A vacuum pump's cylinder head has an inlet and an exhaust chamber, both open to its flat underside, and one seal must close them against the room and against each other, with up to about 1 bar between them. It lies in a groove in the head, 2.5 mm wide and 1.5 mm deep, and is pressed by a flat metal plate that meets the head all round. Seen from the cylinder's axis, the groove follows a circle of 39 mm radius and a dividing path inside it: along y = 6 mm from the circle on the +x side to x = -14 mm, round a bend of 8 mm radius, and along -y to the circle. The head runs at an estimated 90 °C and is lowered on to the plate with the groove facing down; plan for 40,000 seals a year.

Ring and dividing rib are one moulding, so there is no joint to leak where they meet. Silicone stays elastic at 90 °C, and compression moulding gives the branched shape directly.

The section is 1.5 mm wide and 2 mm high. It stands 0.5 mm out of the groove, so closing the head squeezes it by 25%. Rubber changes shape but hardly volume: its 3.0 mm² must fit into 2.5 x 1.5 = 3.75 mm². Between the nibs the groove is then 80% full and the metal faces can still meet. A strip as wide as the groove would have 5 mm² and would hold them apart.

A strip narrower than its groove could lean over, or drop out as the head is lowered. Sixteen round nibs prevent both, 12 on the ring and 4 on the rib. They are 1 mm high and 2.7 mm across, so the groove grips them by 0.1 mm on each side.

CAD program (OpenSCAD, mm):

```openscad
// Head gasket.

$fn = 192;

DIVIDER_X = -14;
DIVIDER_Y = 6;
DIVIDER_BEND = 8;
GASKET_R = 39;
GASKET_W = 1.5;
GASKET_H = 2;
// they hold the gasket upright in its groove
NIB_D = 2.7;
NIB_H = 1;
NIBS = 12;

// Where the two legs of the wall between the chambers meet a circle.
function divider_ends(r) = [
    [sqrt(r^2 - DIVIDER_Y^2), DIVIDER_Y],
    [DIVIDER_X, -sqrt(r^2 - DIVIDER_X^2)]
];

// One face of the wall, at a distance d outwards from its centre line.
function divider_side(d, r) = let (ends = divider_ends(r)) [
    ends[0] + [0, d],
    for (a = [90 : 360 / $fn : 180])
        [DIVIDER_X + DIVIDER_BEND, DIVIDER_Y - DIVIDER_BEND]
            + (DIVIDER_BEND + d) * [cos(a), sin(a)],
    ends[1] - [d, 0]
];

module divider(width, r) {
    outer = divider_side(width / 2, r);
    inner = divider_side(-width / 2, r);
    polygon(concat(outer, [for (i = [len(inner) - 1 : -1 : 0]) inner[i]]));
}

module gasket_outline(width) {
    difference() {
        circle(GASKET_R + width / 2);
        circle(GASKET_R - width / 2);
    }
    divider(width, GASKET_R - 0.1);
}

module nibs() {
    for (i = [0 : NIBS - 1])
        rotate(i * 360 / NIBS)
            translate([GASKET_R, 0])
                circle(d = NIB_D);
    for (run = [2, 20])
        for (at = [[run, DIVIDER_Y], [DIVIDER_X, -run - DIVIDER_BEND / 2]])
            translate(at)
                circle(d = NIB_D);
}

// stands proud of its groove by a quarter
union() {
    linear_extrude(GASKET_H)
        gasket_outline(GASKET_W);
    translate([0, 0, GASKET_H - NIB_H])
        linear_extrude(NIB_H)
            nibs();
}
```
